The handwheel that tilts a mixer's drum has a single bar across its rim. The bar turns the drum's trunnion and also rocks 7° on it, to free a lock. Measured along the trunnion from the rocking pivot, the 34.7 mm trunnion ends 28 mm outboard; the rim, a 25 mm tube on a 247.5 mm radius, is centred 35 mm outboard; and a fixed round plate of about 205 mm diameter faces the bar 24 mm inboard. The pivot is a 13.85 mm sleeve through the trunnion. On one side the bar carries a lock tooth, 74 mm from the trunnion's axis, that works in the plate. The lock holds up to 40 Nm, and hands apply about 25 Nm. It works in rain and slurry, at 4,000 a year.

The bar must straddle the trunnion, so a channel is the natural form. Its inside is 35.4 mm wide, which leaves 0.35 mm on each side of the trunnion. The web's outer face is 34 mm outboard of the pivot; with the bar rocked by 7°, the trunnion's edge still clears the web by about 1 mm.

The flanges vary in depth with their work. At the rim they are 18 mm deep. Round the pivot they reach 16 mm past the 14 mm hole's centre. Beside the tooth they run to within 1 mm of the plate, to support it close to its load.

The 40 Nm acts on the two flanges as a couple of 40 / 0.0384 = 1,040 N, which is 24 MPa of pressure on 14 × 3.04 mm.

I use 3.04 mm S235, laser cut flat and pressed in a U-die. The pivot holes are drilled in line after the handwheel is welded, so heat can't shift them.

The model, in FreeCAD:

```python
"""Spoke. A channel across the rim. Its flanges turn on the pivot's sleeve, and on the -y side hold the lock's tooth.

z = 0 is the web's outer face, and z runs inboard: the pivot is at z = 34.
EAR_X, PIVOT_X and SPOKE_X are measured along the trunnion from the mixer's middle.
"""

import FreeCAD as App
import Part
from FreeCAD import Vector
from math import sqrt

HEAVY_T = 3.04
BEND_R = 3
EAR_X = 405
TRUNNION_D = 35
LOCK_DISH = 13
PIVOT_X = 442
RIM_R = 247.5
RIM_D = 25
SPOKE_X, SPOKE_W, SPOKE_END, SPOKE_EYE = 476, TRUNNION_D + 0.4, 18, 16  # back of the web; inside width; depth at the rim
TOOTH_R = 74
TOOTH_FOOT = SPOKE_X - EAR_X - LOCK_DISH
PIVOT_D = 14

half, root, reach = SPOKE_W / 2 - BEND_R, BEND_R + HEAVY_T, RIM_R - RIM_D / 2
side = SPOKE_W / 2 + HEAVY_T
end = sqrt(reach**2 - side**2)
pivot = SPOKE_X - PIVOT_X
edge = [(end, SPOKE_END), (50, SPOKE_END), (SPOKE_EYE, pivot + SPOKE_EYE), (-SPOKE_EYE, pivot + SPOKE_EYE), (14 - TOOTH_R, TOOTH_FOOT - 1),
        (-14 - TOOTH_R, TOOTH_FOOT - 1), (-150, SPOKE_END), (-end, SPOKE_END)]


def long_edges(shape, z):
    """The edges along y at height z."""
    return [
        e for e in shape.Edges
        if all(abs(v.Z - z) < 1e-6 for v in e.Vertexes)
        and abs(e.Vertexes[0].X - e.Vertexes[-1].X) < 1e-6
    ]


# the web, with its ends round to the rim
web = Part.makeBox(2 * half, 2 * reach, HEAVY_T, Vector(-half, -reach, 0))
web = web.common(Part.makeCylinder(reach, HEAVY_T))

# the room between the flanges
inside = Part.makeBox(SPOKE_W, 2 * reach, TOOTH_FOOT, Vector(-SPOKE_W / 2, -reach, HEAVY_T))
inside = inside.makeFillet(BEND_R, long_edges(inside, HEAVY_T))

# the flanges and their bends, from the side
outline = [Vector(-side, y, z) for y, z in [(-end, 0), (end, 0), *edge, (-end, 0)]]
spoke = Part.Face(Part.makePolygon(outline)).extrude(Vector(2 * side, 0, 0))
spoke = spoke.makeFillet(root, long_edges(spoke, 0))
spoke = spoke.cut(Part.makeCylinder(PIVOT_D / 2, 2 * side, Vector(-side, 0, pivot), Vector(1, 0, 0)))
spoke = spoke.cut(inside).fuse(web).removeSplitter()

result = spoke
Part.show(result)
```
